A driverless truck has an operator screen on a column. This part carries the display, closes the plastic housing from behind and fixes both to the truck. Datum: the screen's centre, x right, y up, z toward the viewer from the mounting ribs.

- Ribs: M5 at x ±50, y −90 and 10.
- Display, 2.3 kg: M4 from behind at x ±115, y −43 and 107.
- Housing: slips over from the front. Inside it is 340 high and 346 wide at the bottom, 324 at the top; its walls lean in by 3°. Four M4 screws come through its top and bottom walls at x ±110, z 14, and need threads.
- Aerials: M8 studs at x ±150, y −48. Sockets: M12 at x ±150, y −108.
- Cables from the column: 30 mm opening at x 0, y −45.
- People press the screen. 300 a year.

Everything mounts in one plane except the housing's screws, which come in from above and below. One sheet with two flanges serves both: laser-cut DC01, 2 mm thick, folded along the top and bottom edges. The flanges also stiffen the sheet against a press on the screen.

They lean in by 3°, like the housing's walls, and lie against them, so the screws pull the plastic onto metal without bending it. Two millimetres is too thin for a useful M4 thread; each flange therefore has two 5.4 mm holes for press-in nuts.

The sheet is 342 wide at the bottom and 322 at the top, 1 to 2 mm clear of the housing on each side. Its flanges stop short of the rounded corners.

The remaining holes are plain and cut flat before bending: 5.5 for the ribs, 4.5 for the display, 9 for the aerials, 12.5 for the sockets and 30 for the cables.

The model, in CadQuery:

```python
"""Screen back."""

import math
import cadquery as cq

SCREEN_Z = 1410
SCREEN_LOW = 352
SCREEN_HIGH = 330
SCREEN_H = 346
SCREEN_R = 30
SCREEN_WALL = 3
SCREEN_DRAFT = 3
WINDOW_UP = 32
VESA = [(x, y) for x in (-50, 50) for y in (-90, 10)]  # VESA 100
DISPLAY_SCREWS = [(x, WINDOW_UP + y) for x in (-115, 115) for y in (-75, 75)]
HOUSING_SCREW_XS, HOUSING_SCREW_Z = (-110, 110), 14
AERIAL_X = 150
AERIAL_DOWN = 48
GLAND_DOWN = 108
CLEAR = {3: 3.4, 4: 4.5, 5: 5.5, 6: 6.6, 8: 9, 10: 11, 12: 13.5, 16: 17.5}
CLINCH = {4: (5.4, 7.9, 2), 5: (6.4, 8.7, 2), 6: (8.7, 11, 4)}  # self-clinching nuts: hole, body, height


def symmetric(*right):
    """The outline whose right half runs up through these corners."""
    return [*right, *[(-u, v) for u, v in reversed(right)]]


SCREEN_CABLE_Z = 1365


def housing_screw_places():
    """On the top and bottom walls, square to them."""
    draft = math.radians(SCREEN_DRAFT)
    y = SCREEN_H / 2 - HOUSING_SCREW_Z * math.tan(draft)
    return [
        cq.Plane(origin=(x, way * y, HOUSING_SCREW_Z), xDir=(1, 0, 0), normal=(0, way * math.cos(draft), math.sin(draft)))
        for way in (1, -1)
        for x in HOUSING_SCREW_XS
    ]


BACK_PLATE_T = 2

t, draft = BACK_PLATE_T, math.radians(SCREEN_DRAFT)
low, high = SCREEN_LOW / 2 - 5, SCREEN_HIGH / 2 - 4


def flange(depth, z):
    """A point of the flange's section, at a depth inside the housing wall."""
    return (SCREEN_H / 2 - SCREEN_WALL - depth / math.cos(draft) - z * math.tan(draft), z)


# bent sheet, with an inside radius of t
rise = t / 2 * math.sin(draft)
sheet = (
    cq.Workplane("YZ")
    .polyline(symmetric(flange(0.05, 0), flange(0.05, 24 + rise), flange(t + 0.05, 24 - rise), flange(t + 0.05, t)))
    .close()
    .extrude(low, both=True)
)
sheet = sheet.edges("|X").filter(lambda e: abs(e.Center().z - t) < 0.01).fillet(t)
sheet = sheet.edges("|X").filter(lambda e: abs(e.Center().z) < 0.01 and abs(e.Center().y) > SCREEN_H / 2 - 5).fillet(2 * t)

outline = (
    cq.Workplane("XY")
    .polyline(
        symmetric(
            (135, -SCREEN_H / 2),
            (135, 12 - SCREEN_H / 2),
            (low, SCREEN_R - SCREEN_H / 2),
            (high, SCREEN_H / 2 - SCREEN_R),
            (130, SCREEN_H / 2 - 12),
            (130, SCREEN_H / 2),
        )
    )
    .close()
    .extrude(30)
    .edges("|Z")
    .filter(lambda e: abs(e.Center().x) > 140)
    .fillet(10)
)

back = cq.Workplane("XY").newObject([sheet.intersect(outline).val()])
back = (
    back.pushPoints(VESA).circle(CLEAR[5] / 2).cutBlind(t)
    .pushPoints(DISPLAY_SCREWS).circle(CLEAR[4] / 2).cutBlind(t)
    .pushPoints([(-AERIAL_X, -AERIAL_DOWN), (AERIAL_X, -AERIAL_DOWN)]).circle(CLEAR[8] / 2).cutBlind(t)
    .pushPoints([(-AERIAL_X, -GLAND_DOWN), (AERIAL_X, -GLAND_DOWN)]).circle(12.5 / 2).cutBlind(t)
    .pushPoints([(0, SCREEN_CABLE_Z - SCREEN_Z)]).circle(30 / 2).cutBlind(t)
)
for place in housing_screw_places():
    back = back.cut(cq.Workplane(place).workplane(offset=-SCREEN_WALL).circle(CLINCH[4][0] / 2).extrude(4, both=True))

result = back
```
